The roller deck of a sweeping robot needs a right-hand end wall through which cleaners draw out both the roller and the litter tray. From the roller's axis, which is 40 mm above the floor: the roller is 80 mm across with soft bristles 3 mm longer; the tray fills 45.5 to 130.5 mm back, from 18 mm below to 58 mm above; the deck's roof has its top 62 mm up and the tray's steel floor its top 18 mm down; a door is held by M5 thumb screws 42 mm ahead and 33 mm back, both 51 mm up; the hinge, in a 10 mm bush, is 169 mm back and 48 mm up; the chassis plate is 78 mm up. Over a sill the deck's nose rises by up to 4.2 degrees, until its roof meets the chassis, and the wall must not touch first. When the machine is lifted, the deck of about 7 kg may drop its nose by some 6 degrees and no more; 2,400 a year.

It is one flat piece of S235, 3 mm thick, laser cut and welded to the deck's roof and tray floor. The edges are tumbled, because hands reach through it.

The roller's opening has a diameter of 81 mm and is open towards the floor. The longer bristles bend as they pass. The tray's opening is 86 mm wide, half a millimetre clear at each side. Between the two stands a web of only 4.5 mm, the piece's thinnest upright.

Behind the hinge a tail rises to 3 mm below the chassis and ends 30 mm back. It touches when the nose has dropped by about 3 / 30, or 6 degrees, and then carries the hanging deck without a separate stop.

Towards the front the top edge steps down, to leave room for the rising nose. The step's corner stays clear: at 4.2 degrees it is 29.5 mm above the hinge, and the chassis 30 mm. The front corner does not. It is sharp, 220 mm ahead of the hinge and 14 mm above it, and rises to 220 x 0.0732 + 14 x 0.997 = 30.1 mm. The roof's front edge is rounded by its bend and reaches only 29.9 mm, so the wall touches first, if only just. This corner must get a radius of 4 mm, which keeps it down to 29.8 mm.

M5 would find fewer than four threads in 3 mm of steel, so the door's screws get weld nuts in 7.1 mm holes.

CAD program (FreeCAD, mm):

```python
"""Right cheek, the deck's right-hand end wall. Roller and tray are drawn out through it.

It is drawn where it stands in the robot: the front is toward -y, the left toward +x, and the floor is z = 0. The roller's axis lies at y = -107, z = 40.
"""

import math
import FreeCAD as App
import Part
from FreeCAD import Vector

T = 3  # steel sheet
CHASSIS_Z0 = 118
HOOD_X0 = -156
HOOD_Y0 = -160
HOOD_Y1 = 26
HOOD_Z1 = 102
HOOD_T = 2
ROLLER_Y = -107
ROLLER_D = 80
TRAY_Y0 = -62
TRAY_Z0 = 22
TRAY_Z1 = 98
CHEEK_Z1 = 108
CHEEK_REAR_Z0 = 18
DOOR_SCREW_Y, DOOR_SCREW_Z = (-149, -74), 91
HINGE_Z = 88
FLOAT_Y = 62


def rounded(corners):
    """A polygon of (y, z, corner radius), on the cheek's outer face."""
    points = [Vector(HOOD_X0 - T, c[0], c[1]) for c in corners]
    bends = []
    for i, corner in enumerate(corners):
        p = points[i]
        r = corner[2] if len(corner) > 2 else 0
        if not r:
            bends.append((p, None, p))
            continue
        back = (points[i - 1] - p).normalize()
        ahead = (points[(i + 1) % len(points)] - p).normalize()
        half = back.getAngle(ahead) / 2
        reach = r / math.tan(half)
        middle = p + (back + ahead).normalize() * (r / math.sin(half) - r)
        bends.append((p + back * reach, middle, p + ahead * reach))
    edges = []
    for i, (start, middle, end) in enumerate(bends):
        edges.append(Part.LineSegment(bends[i - 1][2], start).toShape())
        if middle is not None:
            edges.append(Part.Arc(start, middle, end).toShape())
    return Part.Face(Part.Wire(edges))


WELD_NUTS = {5: (7, 0.7, 10, 4), 6: (8, 0.75, 11, 5)}  # DIN 929: pilot, its height, across flats, height

ROLLER_Z = ROLLER_D / 2
HOOD_Y = HOOD_Y0 + HOOD_T
BUSH_D = 10


def across(y, z, d):
    """A round opening along x, through the whole deck."""
    return Part.makeCylinder(d / 2, 400, Vector(-200, y, z), Vector(1, 0, 0))


CHEEK_TAIL = [(40, CHEEK_Z1), (78, CHASSIS_Z0 - 3, 2), (92, CHASSIS_Z0 - 3, 2), (92, 96, 8), (70, 72, 10), (HOOD_Y1 + 6, 66, 6), (HOOD_Y1 + 6, CHEEK_REAR_Z0, 4)]

outline = rounded([*CHEEK_TAIL, (ROLLER_Y, CHEEK_REAR_Z0), (ROLLER_Y, ROLLER_Z), (HOOD_Y, ROLLER_Z), (HOOD_Y, HOOD_Z1), (TRAY_Y0 - 24, HOOD_Z1), (TRAY_Y0 - 6, CHEEK_Z1)])
y0, y1 = TRAY_Y0, HOOD_Y1 - HOOD_T
z0, z1 = TRAY_Z0 - 0.2, TRAY_Z1 + 1.2
window = rounded([(y0, z0, 1.5), (y1, z0, 1.5), (y1, z1, 1.5), (y0, z1, 1.5)])

cheek = outline.extrude(Vector(T, 0, 0)).cut(window.extrude(Vector(T, 0, 0)))
holes = [across(ROLLER_Y, ROLLER_Z, ROLLER_D + 1), across(FLOAT_Y, HINGE_Z, BUSH_D)]
holes += [across(y, DOOR_SCREW_Z, WELD_NUTS[5][0] + 0.1) for y in DOOR_SCREW_Y]
for hole in holes:
    cheek = cheek.cut(hole)

result = cheek.removeSplitter()
Part.show(result)
```
